This part carries the belt-drive motor of a robot's forearm and lets the belt be tensioned by 3 mm either way. Positions are across and up from the forearm's axis. It lies on two ledges, 26 to 38 mm to each side and from -15 to +25 mm, with M5 threads at ±32 mm, heights -8 and +18 mm. The motor's axis is at -47.2 mm: 60 mm square, pilot 50 mm, four 5.5 mm holes on a 70 mm circle, 1.9 N m at peak on a pulley of 12.4 mm pitch radius. A sleeve of 19.8 mm turns on the forearm's axis. A set screw from the roof, on the centre line, pushes the part down against the belt. A cable bracket needs two M4 threads at -9 and +10 mm, height +30 mm. The housing's inside is 83 mm wide with its roof at +41.5 mm and chamfered corners (across + up = 70 mm), and 63 mm wide round the motor. Build 300 a year.

Everything lies in one plane, so the part is a flat plate: S235, 6 mm thick, laser cut, tapped in a jig and zinc plated. The thickness gives the motor's M5 screws 6 mm of thread, so they need no nuts.

Four upright slots, 11.5 x 5.5 mm, allow the 3 mm each way. The hole round the sleeve is 27 mm, so 0.6 mm is still free at either end of the travel. A 50.3 mm hole locates the motor.

The belt's extra pull at peak is 1.9 / 0.0124 = 153 N. It presses the top edge against the set screw, so the belt can't slacken if the plate's screws settle. That edge is at +37 mm and keeps 1.5 mm to the roof when raised. The plate is 76 mm wide on the ledges, with sloping shoulders under the chamfers, and narrows to 60 mm round the motor.

CAD program (build123d, mm):

```python
"""Roll motor plate. x is across and y is up, from the elbow's axis, which lies 120 under the forearm's; z = 0 lies on the ledges."""

import math
from typing import NamedTuple
from build123d import *

ELBOW_OFFSET = 120  # from the elbow's axis, y = 0, up to the forearm's
PITCH = {2.5: 0.45, 3: 0.5, 4: 0.7, 5: 0.8, 6: 1, 8: 1.25}
CLEAR = {2.5: 2.9, 3: 3.4, 4: 4.5, 5: 5.5, 6: 6.6, 8: 9}
Z = Vector(0, 0, 1)


class Servo(NamedTuple):
    """An AC servo motor with brake and encoder. Its flange face is z = 0 and its shaft points along +z."""

    side: float
    corner: float
    length: float
    flange: float
    pilot: float
    circle: float
    screw: float
    shaft: float
    reach: float
    key: float
    end_screw: float
    wet: bool = False  # its face closes a reducer's grease in

    @property
    def collar(self):
        return COLLAR_HEIGHT if self.wet else PILOT_HEIGHT


SERVO_200 = Servo(60, 7, 95, 7, 50, 70, 5, 11, 30, 4, 4)
PILOT_HEIGHT = 3
COLLAR_HEIGHT = 5
CLIP_BAND = 1.5
CLIP_ARM = 7
TRUNK_D = 18
FOREARM_D = 10
BRACKET_X = -30
BRACKET_FOOT = 24
BRACKET_Y = (-12, 26)
LEDGE_Y = (26, 38)
LEDGE_Z = (105, 145)
J4_DROP, J4_PLATE, J4_TRAVEL = 47.2, 6, 3  # the motor's axis under the forearm's, its plate, and how far a jack screw moves that each way
ELBOW_BRACKET_Z = 133  # the harness bracket on that plate
SLEEVE_D = 20


class Holes(NamedTuple):
    """A set of like holes: their mouths, and the way out of them. kind: "drill", "tap" or "ream"."""

    name: str
    at: list
    out: Vector
    kind: str
    d: float
    depth: float
    through: bool = False
    recess: tuple = (0, 0)  # a counterbore: across, deep
    sink: float = 0  # a countersink of 90 degrees: across

    def stages(self):
        """The diameters that the hole has, each with its depth."""
        blind = {"drill": [], "tap": [(self.d - PITCH.get(self.d, 0), self.depth + 3 * PITCH.get(self.d, 0))], "ream": [(self.d - 0.2, self.depth + 1)]}
        return [(self.d, self.depth), *([] if self.through else blind[self.kind]), *([self.recess] if self.recess[0] else [])]


def at_z(z):
    return Plane.XY.offset(z)


def polar(r, angle):
    return Vector(r * math.cos(math.radians(angle)), r * math.sin(math.radians(angle)))


def spots(plane, points):
    return [plane.from_local_coords(tuple(p)) for p in points]


def ring(plane, circle, count, start=0, centre=(0, 0)):
    """Points on a bolt circle."""
    return spots(plane, [Vector(centre) + polar(circle / 2, start + 360 * k / count) for k in range(count)])


def about(middle, span):
    return middle - span / 2, middle + span / 2


def rod(start, way, d, length):
    return Solid.make_cylinder(d / 2, length, Plane(start, z_dir=way))


def drill(*sets):
    """Makes the holes in the part in hand. Threads are plain, at their major diameter."""
    for stage in range(3):
        tools = [rod(p, -holes.out, *holes.stages()[stage]) for holes in sets if stage < len(holes.stages()) for p in holes.at]
        if tools:
            add(tools, mode=Mode.SUBTRACT)
    for holes in sets:
        if holes.sink:
            add([Solid.make_cone(holes.sink / 2, 1, holes.sink / 2 - 1, Plane(p, z_dir=-holes.out)) for p in holes.at], mode=Mode.SUBTRACT)


def tapped(name, at, out, screw, depth, through=False, recess=(0, 0)):
    return Holes(name, at, out, "tap", screw, depth, through, recess)


def motor_holes(plane, servo, centre=(0, 0)):
    return ring(plane, servo.circle, 4, 45, centre)


def clip_reach(d, band=CLIP_BAND, arm=CLIP_ARM):
    """From the middle of a P-clip's loop to its screw."""
    return d / 2 + band + arm


J4 = (0, ELBOW_OFFSET)
J4_MOTOR = (0, ELBOW_OFFSET - J4_DROP)
LEDGE_POINTS = [(y, z) for y in about(0, sum(LEDGE_Y)) for z in (LEDGE_Z[0] + 7, LEDGE_Z[1] - 7)]
BRACKET_POINTS = [(BRACKET_X - BRACKET_FOOT + 7, y) for y in (BRACKET_Y[0] + 7, BRACKET_Y[1] - 12)]


def pierced(shape, *rounds, slots=(), windows=()):
    """An outline less round holes (d, points), slots (length, width, angle, points) and windows."""
    with BuildSketch() as s:
        add(shape)
        for d, points in rounds:
            with Locations([tuple(p)[:2] for p in points]):
                Circle(d / 2, mode=Mode.SUBTRACT)
        for length, width, angle, points in slots:
            with Locations(points):
                SlotOverall(length, width, rotation=angle, mode=Mode.SUBTRACT)
        for window in windows:
            add(window, mode=Mode.SUBTRACT)
    return s.sketch.face()


def plate(flat, thickness, *holes):
    with BuildPart() as p:
        extrude(flat, thickness, Z)
        drill(*holes)
    return p.part


ELBOW_BRACKET_Y = clip_reach(FOREARM_D) - clip_reach(TRUNK_D)  # brings the smaller clip over the axis
ROLL_PLATE_TOP = ELBOW_BRACKET_Z + BRACKET_FOOT  # the jack screw bears on this edge
ROLL_PLATE_HOLES = {
    "motor": tapped("motor screws", motor_holes(at_z(J4_PLATE), SERVO_200, J4_MOTOR), Z, 5, J4_PLATE, True),
    "bracket": tapped("bracket screws", spots(at_z(J4_PLATE), [(y + ELBOW_BRACKET_Y, ELBOW_BRACKET_Z + BRACKET_X - x) for x, y in BRACKET_POINTS]), Z, 4, J4_PLATE, True),
}


def roll_motor_plate_flat():
    half, low = SERVO_200.side / 2, J4_MOTOR[1] - SERVO_200.side / 2
    side = [(LEDGE_Y[0] - 3, ROLL_PLATE_TOP), (LEDGE_Y[1], LEDGE_Z[1] + 1), (LEDGE_Y[1], LEDGE_Z[0] - 4), (half, LEDGE_Z[0] - 14), (half, low)]
    with BuildSketch() as s:
        Polygon(*side, *[(-y, z) for y, z in side[::-1]], align=None)
        fillet(s.vertices(), 4)
    return pierced(s.sketch, (SERVO_200.pilot + 0.3, [J4_MOTOR]), (SLEEVE_D + 2 * J4_TRAVEL + 1, [J4]), slots=[(CLEAR[5] + 2 * J4_TRAVEL, CLEAR[5], 90, LEDGE_POINTS)])


result = plate(roll_motor_plate_flat(), J4_PLATE, *ROLL_PLATE_HOLES.values())
```
